The moving end of a cable chain has to be tied to a measuring machine's carriage. Please design the link.

Take the carriage's middle as x = 0, the quill axis as y = 0 and the beam's underside as z = 0. The carriage's rear plate ends at y = 272 and has two M5 threads there, at x = ±15, z = 142. The chain's end bracket lies with its upper face at z = 127 and has M4 threads in that face, at x = 12, y = 301 and 325. A rear cover leaves room up to y = 362.

The chain hangs below its end bracket and rolls along x with the carriage at up to 400 mm/s. Allow 20 N in any direction. Both pairs of screws must be reachable from behind or above once the carriage stands on the beam. One per machine.

Two faces at right angles, one upright and one level, call for a plain angle. The upright leg lies on the rear plate from z = 127 to 154. The level leg runs back to y = 333 on top of the chain's bracket, so the chain hangs below it and its screws go in from above.

The part is 48 mm wide, which takes both pairs of screws with margin. The M5 holes sit 11 mm above the shelf's top face. That keeps the screw heads clear of the bend, whose inner radius is 4 mm.

With 20 N at the chain's screws, 37 mm from the upright, the bend sees 740 N mm. In 4 mm sheet, 48 mm wide, that is 740 / 128 = 6 MPa, far below the 235 MPa at which S235 yields. The level leg bends by only 20 × 37³ / (3 × 210 000 × 256) = 0.006 mm, so the shelf stays steady as the chain starts and stops.

One laser-cut blank of S235 with a single fold does it. There are no threads, since both neighbours bring theirs. It is zinc plated.

The model, in CadQuery:

```python
"""X chain shelf."""

import cadquery as cq

SIDES = (-1, 1)
QUILL_D = 70
PAD_H = {40: 16, 60: 16, 80: 20, 100: 24}
PAD_BACKLASH, WALL = 3, 20  # room behind the carriage's air bearings, and the thickness of its front and rear plates
PAD_ROOM = PAD_H[60] + PAD_BACKLASH
FRONT_PLATE_Y = QUILL_D / 2 + PAD_ROOM
BEAM_FRONT = FRONT_PLATE_Y + WALL + PAD_ROOM
BEAM_D = 140
BEAM_REAR = BEAM_FRONT + BEAM_D
REAR_PLATE_Y = BEAM_REAR + PAD_ROOM
BRACKET_T = 4
TRAY_Y = 313
TRAY_WALL = 3
X_SHELF_SCREWS = [(-15, 142), (15, 142)]
CHAIN_H = 20
CHAIN_R = 50
CHAIN_SCREW = 12
CLEAR = {3: 3.4, 4: 4.5, 5: 5.5, 6: 6.6, 8: 9, 10: 11}
CHAIN_TOP = 2 * CHAIN_R + CHAIN_H


def make_x_chain_shelf():
    low, y = BRACKET_T + TRAY_WALL + CHAIN_TOP, REAR_PLATE_Y + WALL
    top, rear = X_SHELF_SCREWS[0][1] + 12, TRAY_Y + 20
    shelf = (
        cq.Workplane("YZ")
        .polyline([
            (y, top),
            (y, low),
            (rear, low),
            (rear, low + BRACKET_T),
            (y + BRACKET_T, low + BRACKET_T),
            (y + BRACKET_T, top),
        ])
        .close()
        .extrude(2 * CHAIN_SCREW, both=True)
    )
    # The bend has an inside radius of the sheet's thickness
    shelf = shelf.edges("|X and <Y and <Z").fillet(2 * BRACKET_T)
    shelf = shelf.edges(cq.selectors.NearestToPointSelector((0, y + BRACKET_T, low + BRACKET_T))).fillet(BRACKET_T)

    plate_holes = (
        cq.Workplane("XZ", origin=(0, y, 0))
        .pushPoints(X_SHELF_SCREWS)
        .circle(CLEAR[5] / 2)
        .extrude(-BRACKET_T)
    )
    chain_holes = (
        cq.Workplane("XY", origin=(0, 0, low))
        .pushPoints([(CHAIN_SCREW, TRAY_Y + s * CHAIN_SCREW) for s in SIDES])
        .circle(CLEAR[4] / 2)
        .extrude(BRACKET_T)
    )
    return shelf.cut(plate_holes).cut(chain_holes)


result = make_x_chain_shelf()
```
